The rear end of a 90 mm water pipe rests in a cradle on a vehicle's deck and must be kept from jumping when the hoses are charged. Allow 500 N upwards. The pipe's front end is fixed elsewhere.

Datum is the pipe's axis. The deck lies 71 mm below it, with M6 threads 66 mm to each side. The cradle under the pipe is 72 mm wide. A foam pad, 80 mm across the pipe, 28 mm along it and 5 mm thick, goes on top and should end up 3.3 mm thick.

The same piece carries a work lamp of 0.35 kg above the pipe. The lamp's bracket has a flat foot, 26 mm along the pipe, with two M4 screws 8 mm to each side of the axis. Outdoors, wet, near fire. Yearly need: 60.

A round clamp would fit the pipe better, but the lamp needs a flat seat. So I bend a square hoop from one strip of 4 mm S235, laser-cut, with 4 mm inside radii, and paint it.

Inside it is 91 mm wide, 0.5 mm clear of the pipe on each side. Its top lies 48.3 mm above the axis, which leaves 3.3 mm for the foam once the feet are screwed down. The strip is 30 mm wide, enough for pad and lamp foot.

The top is the weak place. Taken as a simple beam of 95 mm, 500 N gives 11.9 N m. The lamp's M4 threads leave 26 x 4 mm, so the stress is 171 MPa against a yield of 235. The 4 mm thickness also gives those threads nearly six turns, so no nuts are needed between strap and pipe.

The part in build123d (millimetres):

```python
"""Pipe strap.

The origin lies on the pipe's axis, in the middle of the strip's width: x runs across the pipe, y up and z along it. So LEFT drills down here, and RIGHT up.
Of HOLES only "Pipe strap" is cut; the other entries, and the remarks on hull, arm, flanges and seals, belong to other parts of the vehicle.
"""

import math
from collections import namedtuple
from build123d import *

HULL_HALF = 205
HULL_T = 3
RIM_Z = 366
RIM_T = 8
PAD_T = 8
BOSS_H = 16
GASKET_GAP = 2
FOAM_GAP = 3.3
DECK_T = 4
DECK_Z = RIM_Z + GASKET_GAP + DECK_T
DECK_SCREWS = [(x, y) for x in range(-410, 343, 188) for y in (-168, 168)] + [(x, y) for x in (-93, 93) for y in (-127, 127)] + [(x, s * y) for x, y in ((-452, 65), (498, 60), (498, 168)) for s in (-1, 1)]
EYES = [(468, -122), (468, 122)]  # for a recovery line and the hose straps; the robot is lifted by slings under its hull
HATCH_T = 10
HATCH_COVER_T = 2
HATCH_SCREWS = [(x, y) for x in (-51, 51) for y in (-34, 34)]
HINGE_X = -46.5
FRAME_LEAF_SCREWS, FLAP_LEAF_SCREWS = ([(HINGE_X + x, s * y) for s in (-1, 1)] for x, y in ((-10, 18), (10, 9)))
MAGNET = (10, 4.5)
MAGNETS_AT = [(50, -18), (50, 18)]
TRACK_Y = 290
WHEEL_Z = 72
WHEEL_XS = range(-290, 431, 120)
ROLLERS_AT = [(-386, 89), (-180, 252), (60, 252), (373, 252)]
SPROCKET_T = 10
HUB_HALF = 15
WHEEL_SEAT = 57
FRAME_GAP = 29
PLATE_T = 5
ARM_REACH = 132
ARM_DROP = 95
ARM_T = 12
PIVOTS = [(x - ARM_REACH, WHEEL_Z + ARM_DROP) for x in WHEEL_XS]
CRANK_EYE = (12, 54)
ANCHOR = (97, 54)
STOP_R = 32
STOP_ANGLE = -31
STANDOFF_L = TRACK_Y - FRAME_GAP - PLATE_T - HULL_HALF
CARRIER_FORE = 24
CARRIER_AFT = 26
JACK_DROP = 24
JACK_OFF = 18
JACK_THREAD = 20
SPRING_PIN = (8, 24)
SPRING_PIN_FIT = 0.02  # the arm is reamed under size for its ISO 2338 m6 pin, which only this press fit holds
PIN_FOOT = 12
STOP_FOOT = 9
PAN_X, PIPE_Z, PIPE_D, PIPE_WALL = -8, 443, 90, 6
PIPE_FROM = 185
STRAP_X = 335
SUMP_X = 245
SUMP_H = 7
PLINTH_T = 20
PLINTH_SCREWS = [(x, y) for x in (-85, 68) for y in (-86, 86)]
FOOT_X, FOOT_T, CLAMP_Y = -30, 25, 60
FLANGE_T = 10
LOOP_D = 72
LOOP_R = 62
LOOP_DROP = 190
LOOP_LEAN = 49
TILT_V, TILT_WORM_ANGLE = 135, 105
LOOP_OUT = TILT_V + FLANGE_T + LOOP_R
GRIP_LUG_T = 12
GRIP_RISE = 70
GAUGE_V = 95
SPRINKLER_V = 74
SPRINKLER_ANGLE = 35
G14 = 13.16
G14_PITCH = 1.337
SWIVEL_D = 115
SWIVEL_L = 74
SWIVEL_PCD = 102
CAP_T = 6
WORM_Z = 42
WEEP_ANGLE, WEEP_Z, NIPPLE_ANGLE, NIPPLE_Z, WAIST_R = 153, 14, 170, 33, 51
WORM_X = 53.25
DOG_ANGLE = 225
DOG_Z = 55.5
WORM_BOSS_HALF = 53
CASE_T = 22
CASE_FLOOR = 9
LID_T = 4
SPUR_MODULE = 1
SPUR_TEETH = 40
MOTOR_OFF = SPUR_MODULE * SPUR_TEETH
BOSS_SCREWS = [(x, y) for x in (-11.5, 11.5) for y in (-14, 14)]
MOTOR_SCREWS = [(MOTOR_OFF + x, y) for x, y in BOSS_SCREWS]
LID_SCREWS = [(x, y) for x in (-21.5, MOTOR_OFF + 21.5) for y in (-21.5, 21.5)]
LOOP_CLOCK = LOOP_LEAN - TILT_WORM_ANGLE
FLANGE_ANGLES, CAP_ANGLES = (72, 72 - LOOP_CLOCK), (72, 135)  # screws either side of each pipe's bend, where a straight driver passes it
STEADY_T = 8
COLLAR_D = 80
MOUNT_Z = 112
MOUNT_T = 18
COVER_HALF = 48
FORK_Z = 169
RING_Z = 233
ROD_Y = -70
SPIDER_T = 10
BAFFLE_Z = 235
COVER_SCREWS = [(-30, 42), (30, 42), (-39, -68), (39, -68)]
ACTUATOR_SCREWS = [(-15, ROD_Y), (15, ROD_Y)]
BARREL_LOCK_Z, SPRAY_TOP = 92.5, 30
LAMPS_AT = [(-460, -130), (-460, 130)]
CAMERA_AT = (-450, 0)
YOKE_HALF = 18
YOKE_SCREWS = [(0, -8), (0, 8)]
SENSORS_AT = [(-160, -116), (-160, 116)]
SENSOR_SCREWS = [(28, -9), (28, 9)]
CLIPS_AT = [(150, -100), (390, -110), (160, 8), (390, 15)]
DECK_GLANDS = [(-395, -95), (-395, 95), (-335, 10), (-124, -78), (-124, 78)]
VENT_AT = (290, -14)  # the hull breathes through a membrane in the lee of the feed pipe
BOX_AT = (172, 0, 512)
SADDLE_SCREWS = [(0, -22), (0, 22)]
SHELF_T = 5
SHELF_UNITS = {"Fuse holder": (-35, -95, 48), "Contactor": (85, -80, 36), "Converter fuse": (90, -26, 48), "Converter": (-45, -20, 44), "Radio": (-45, 75, 48), "Charge fuse": (15, 126, 36)}  # x, y, half the screws' distance
MAIN_BOARD = (100, 110)
MAIN_BOARD_AT = (95, 55)
DRIVER_PAD_T = 6
DRIVER_SCREWS = [(x, y) for x in (-88, 88) for y in (-45, 45)]
PITCH = {3: 0.5, 4: 0.7, 5: 0.8, 6: 1, 8: 1.25, 10: 1.5, 12: 1.75}
B3202 = (15, 35, 15.9)
B61814 = (70, 90, 10)
UP, DOWN, AFT, FORE, RIGHT, LEFT = (0, 0, 1), (0, 0, -1), (1, 0, 0), (-1, 0, 0), (0, 1, 0), (0, -1, 0)
SIDES = (-1, 1)
Holes = namedtuple("Holes", "d depth spots way pitch reamed run_out countersink", defaults=(DOWN, 0, False, 0, 0))


def tapped(d, depth, spots, way=DOWN, pitch=None):
    return Holes(d, depth, spots, way, pitch or PITCH[d])


def tapped_through(d, depth, spots, way=DOWN, pitch=None):
    return Holes(d, depth, spots, way, pitch or PITCH[d], run_out=2.5 * (pitch or PITCH[d]))


def reamed(d, depth, spots, way=DOWN):
    return Holes(d, depth, spots, way, reamed=True)


def tap_drill(holes):
    """Diameter and depth of the drill ahead of a tap."""
    return round(holes.d - holes.pitch + 0.001, 1), holes.depth + holes.run_out + 2 * holes.pitch


def level(points, z):
    return [(x, y, z) for x, y in points]


def polar(r, angle):
    return r * math.cos(math.radians(angle)), r * math.sin(math.radians(angle))


def circle_of(pcd, count, start=0):
    return [polar(pcd / 2, start + 360 * k / count) for k in range(count)]


def around(centres, offsets):
    return [(x + u, y + v) for x, y in centres for u, v in offsets]


def drill(*sets):
    """Cuts these holes in the part that is being built."""
    tools = []
    for holes in sets:
        core, deep = tap_drill(holes) if holes.pitch else holes[:2]
        step = [(r, holes.depth + holes.run_out) for r in (holes.d / 2, core / 2) if holes.pitch]
        mouth = [(holes.countersink / 2, 0), (holes.d / 2, (holes.countersink - holes.d) / 2)] if holes.countersink else [(holes.d / 2, 0)]
        line = [(0, 0), *mouth, *step, (core / 2, deep), (0, deep + 0.3 * core)]
        tool = Solid.revolve(Face(Wire.make_polygon([(r, 0, z) for r, z in line])), 360, Axis.Z)
        tools += [Plane(spot, z_dir=holes.way).location * tool for spot in holes.spots]
    add(tools, mode=Mode.SUBTRACT)


def outline(points):
    """A face through (x, y) or (x, y, corner radius)."""
    if sum(a[0] * b[1] - b[0] * a[1] for a, b in zip(points, [*points[1:], points[0]])) < 0:
        points = points[::-1]
    face = Face(Wire.make_polygon([p[:2] for p in points]))
    for x, y, r in (p for p in points if len(p) == 3):
        face = face.fillet_2d(r, [face.vertices().sort_by_distance((x, y, 0))[0]])
    return face


def bent_strip(line, t, r):
    """The section of a bent sheet that lies to the left of a line, with inside radius r."""
    points = [Vector(p) for p in line]
    ways = [(b - a).normalized() for a, b in zip(points, points[1:])]
    near, far = [], []
    for p, a, b in zip(points, [ways[0], *ways], [*ways, ways[-1]]):
        q, turn = p + Vector(-(a + b).Y, (a + b).X) * (t / (1 + a.dot(b))), a.cross(b).Z
        radii = ([], []) if abs(turn) < 1e-9 else ([r + t], [r]) if turn > 0 else ([r], [r + t])
        near.append((p.X, p.Y, *radii[0]))
        far.append((q.X, q.Y, *radii[1]))
    return outline(near + far[::-1])


DRIVE_SCREWS, SPROCKET_SCREWS = circle_of(100, 4, 45), circle_of(60, 6)
STOP_PIN = polar(STOP_R, STOP_ANGLE)
FRAME_PINS, PIVOT_PINS = around(PIVOTS, [STOP_PIN]), around(PIVOTS, [(0, 0), ANCHOR])
FLANGE_SCREWS, CAP_SCREWS = ([polar(SWIVEL_PCD / 2, bend + s * angle) for angle in angles for s in SIDES] for bend, angles in ((0, FLANGE_ANGLES), (45, CAP_ANGLES)))
FLANGE_TAPS = [polar(SWIVEL_PCD / 2, a) for a in sorted({clock + s * angle for clock in (0, LOOP_CLOCK) for angle in FLANGE_ANGLES for s in SIDES})]
CLAMPS_AT = [(FOOT_X, s * CLAMP_Y) for s in SIDES]
STRAP_SCREWS = [(STRAP_X, s * 66) for s in SIDES]
CLIP_SCREWS = [(x, y + math.copysign(14, y)) for x, y in CLIPS_AT]
DRAIN_WAY = Vector(1, -1, 0).normalized()
DRAIN_AT = Vector(LOOP_OUT - LOOP_R, LOOP_R - LOOP_DROP, 0) + DRAIN_WAY * (LOOP_R + LOOP_D / 2 + 12)
SPRINKLER_WAY = Vector(0, *polar(1, SPRINKLER_ANGLE)[::-1])


def board_holes(size):
    return [(a * (size[0] / 2 - 5), b * (size[1] / 2 - 5)) for a in SIDES for b in SIDES]


UNIT_SCREWS = [(x + s * half, y) for x, y, half in SHELF_UNITS.values() for s in SIDES]
MAIN_POSTS = around([MAIN_BOARD_AT], board_holes(MAIN_BOARD))
HOLES = {
    "Rim": [tapped_through(6, RIM_T, level(DECK_SCREWS, RIM_T)), tapped_through(8, RIM_T, level(PLINTH_SCREWS + EYES, RIM_T))],
    "Deck": [tapped_through(4, DECK_T, level(around([*LAMPS_AT, CAMERA_AT], YOKE_SCREWS) + around(SENSORS_AT, SENSOR_SCREWS) + CLIP_SCREWS, DECK_T)), tapped_through(12, DECK_T, level([*DECK_GLANDS, VENT_AT], DECK_T), pitch=1.5)],
    "Hatch frame": [Holes(4.5, HATCH_T + 1, level(HATCH_SCREWS, HATCH_T), countersink=9.4), tapped_through(3, HATCH_T, level(FRAME_LEAF_SCREWS, HATCH_T)), Holes(MAGNET[0] + 0.2, HATCH_T + 1, level(MAGNETS_AT, HATCH_T))],
    "Hatch cover": [tapped_through(3, HATCH_COVER_T, level(FLAP_LEAF_SCREWS, HATCH_COVER_T))],
    "Floor boss": [tapped_through(6, BOSS_H, [(0, 0, BOSS_H)])],
    "Deck boss": [tapped(6, 11, [(0, 0, 0)])],
    "Driver pad": [tapped_through(5, DRIVER_PAD_T, level(DRIVER_SCREWS, DRIVER_PAD_T))],
    "Standoff": [tapped(10, 28, [(0, 0, STANDOFF_L)])],
    "Equipment plate": [tapped_through(4, SHELF_T, level(UNIT_SCREWS, SHELF_T)), tapped_through(3, SHELF_T, level(MAIN_POSTS, SHELF_T))],
    **dict.fromkeys(("Inner plate", "Outer plate"), [reamed(d, 8, level(spots, PLATE_T)) for d, spots in ((B3202[0], ROLLERS_AT), (PIN_FOOT, PIVOT_PINS), (STOP_FOOT, FRAME_PINS))]),
    "Arm": [reamed(SPRING_PIN[0] - SPRING_PIN_FIT, ARM_T + 3, [(*CRANK_EYE, ARM_T / 2)])],
    "Pivot pin": [tapped(8, 18, [(0, 0, FRAME_GAP + PLATE_T - 0.5)])],
    "Frame pin": [tapped(6, 18, [(0, 0, FRAME_GAP + PLATE_T - 0.5)])],
    "Idler carrier": [Holes(9, CARRIER_FORE + CARRIER_AFT - JACK_THREAD, [(-CARRIER_FORE, -JACK_DROP, s * JACK_OFF) for s in SIDES], AFT),
                      tapped_through(8, JACK_THREAD, [(CARRIER_AFT, -JACK_DROP, s * JACK_OFF) for s in SIDES], FORE)],
    "Drive housing": [Holes(9, 11, level(DRIVE_SCREWS, 0), UP)],
    "Drive shaft": [tapped(10, 22, [(0, 0, 112)])],
    "Sprocket hub": [tapped_through(6, 2 * HUB_HALF, level(SPROCKET_SCREWS, HUB_HALF))],
    "Plinth": [Holes(9, 21, level(PLINTH_SCREWS, PLINTH_T)), tapped_through(10, PLINTH_T, level(CLAMPS_AT, PLINTH_T))],
    "Foot": [Holes(11, 26, level(CLAMPS_AT + around([(PAN_X, 0)], FLANGE_SCREWS[2:]), FOOT_T))],  # two let a driver through to the flange's screws
    "Feed pipe": [Holes(20, 9, [(0, -PIPE_D / 2, SUMP_X - PIPE_FROM)], RIGHT)],
    "Drain boss": [tapped_through(G14, SUMP_H + PIPE_WALL, [(0, 0, SUMP_H)], pitch=G14_PITCH)],
    "Box saddle": [tapped(6, 13, [(y, BOX_AT[2] - PIPE_Z, x) for x, y in SADDLE_SCREWS], LEFT)],
    **dict.fromkeys(("Base flange", "Swivel flange"), [Holes(6.6, 11, level(FLANGE_SCREWS, 0))]),
    "Swivel housing": [tapped(6, 12, level(CAP_SCREWS, SWIVEL_L)), tapped(6, 11.5, level(FLANGE_TAPS, 0), UP),
                       *(tapped(4, 10, [(WORM_X + x, s * WORM_BOSS_HALF, WORM_Z + z) for x, z in BOSS_SCREWS], (0, -s, 0)) for s in SIDES),
                       tapped_through(10, (SWIVEL_D - B61814[1]) / 2, [(*polar(SWIVEL_D / 2, DOG_ANGLE), DOG_Z)], (*polar(-1, DOG_ANGLE), 0)),
                       tapped_through(6, WAIST_R - B61814[1] / 2, [(*polar(WAIST_R, NIPPLE_ANGLE), NIPPLE_Z)], (*polar(-1, NIPPLE_ANGLE), 0)),
                       Holes(3.5, 19, [(*polar(SWIVEL_D / 2, WEEP_ANGLE), WEEP_Z)], (*polar(-1, WEEP_ANGLE), 0))],  # what passes the water seal weeps out ahead of the bearings
    "Swivel cap": [Holes(6.6, 7, level(CAP_SCREWS, CAP_T))],
    "Gear case": [Holes(4.5, 10, level(BOSS_SCREWS + MOTOR_SCREWS, CASE_FLOOR)), tapped(4, 10, level(LID_SCREWS, CASE_T))],
    "Gear lid": [reamed(16, 7, [(0, 0, LID_T)])],
    "Worm cap": [Holes(4.5, 7, level(BOSS_SCREWS, 0), UP)],
    "Override shaft": [tapped_through(5, 5, [(10, 0, 10)], FORE)],
    "Riser": [tapped_through(G14, 12, [(GAUGE_V, 42, 0)], LEFT, G14_PITCH), Holes(20, 14, [tuple(Vector(SPRINKLER_V, 0, 0) + SPRINKLER_WAY * (LOOP_D / 2 + 1))], tuple(-SPRINKLER_WAY))],
    "Loop": [tapped_through(G14, 18, [tuple(DRAIN_AT)], tuple(-DRAIN_WAY), G14_PITCH)],
    "Steady": [Holes(20.5, STEADY_T + 1, [(0, 0, STEADY_T)])],
    "Grip lug": [tapped_through(12, GRIP_LUG_T, [(0, GRIP_RISE, GRIP_LUG_T)])],
    "Sprinkler boss": [tapped(G14, 12, [(0, 0, 50)], pitch=G14_PITCH)],
    "Spray head": [tapped(G14, 12, [(0, 0, 0)], UP, G14_PITCH), tapped(4, 7.5, [(0, 0, SPRAY_TOP)]), Holes(2, 7, level(circle_of(10, 6), 21))],
    "Outlet collar": [tapped_through(4, 8.3, [(COLLAR_D / 2, 0, BARREL_LOCK_Z)], FORE)],
    "Actuator mount": [tapped(4, 12, level(COVER_SCREWS, MOUNT_T)), Holes(5.5, 19, level(ACTUATOR_SCREWS, MOUNT_T)), Holes(18, 19, [(0, ROD_Y, MOUNT_T)]), tapped_through(6, 14, [(COVER_HALF, 0, MOUNT_T / 2)], FORE)],
    "Spider": [tapped_through(10, SPIDER_T, [(0, 0, SPIDER_T)])],
    "Baffle": [tapped(10, 14, [(0, 0, BAFFLE_Z)], UP)],
    "Spray ring": [Holes(6, 11, level(circle_of(100, 2), RING_Z + 10))],
}
HOLES["Road wheel"] = [Holes(18, 19, level(circle_of(62, 6), WHEEL_SEAT))]
HOLES["Idler"] = [Holes(22, 19, level(circle_of(86, 6), WHEEL_SEAT))]
HOLES["Sprocket plate"] = [Holes(6.6, 11, level(SPROCKET_SCREWS, SPROCKET_T))]
STRAP_T, STRAP_W, STRAP_HALF, STRAP_TOP = 4, 30, 78, PIPE_D / 2 + FOAM_GAP
HOLES["Pipe strap"] = [tapped_through(4, STRAP_T, [(y, STRAP_TOP + STRAP_T, x) for x, y in YOKE_SCREWS], LEFT), Holes(6.6, 5, [(y, DECK_Z - PIPE_Z, 0) for _, y in STRAP_SCREWS], RIGHT)]
HOLES["Gear lid"].append(Holes(4.5, 5, level(LID_SCREWS, LID_T)))
DRIVE_FACE = -HULL_T - PAD_T
HOLES.update({
    "Drive gearbox": [tapped(8, 16, level(DRIVE_SCREWS, DRIVE_FACE))],
    **dict.fromkeys(("Pan gearhead", "Tilt gearhead"), [tapped(4, 10, level(BOSS_SCREWS, 0))]),
    "Actuator": [tapped(5, 10, [(x, y - ROD_Y, 0) for x, y in ACTUATOR_SCREWS])],
    "Actuator rod": [tapped(5, 10, [(0, 0, FORK_Z - MOUNT_Z)])],
    **dict.fromkeys(("Lamp", "Camera"), [tapped(5, 10, [(0, s * YOKE_HALF, 0)], (0, -s, 0)) for s in SIDES]),
})

side, foot = PIPE_D / 2 + 0.5, DECK_Z - PIPE_Z
with BuildPart() as strap:
    extrude(bent_strip([(-STRAP_HALF, foot), (-side, foot), (-side, STRAP_TOP), (side, STRAP_TOP), (side, foot), (STRAP_HALF, foot)], STRAP_T, STRAP_T), STRAP_W / 2, both=True)
    drill(*HOLES["Pipe strap"])

result = strap.part
```
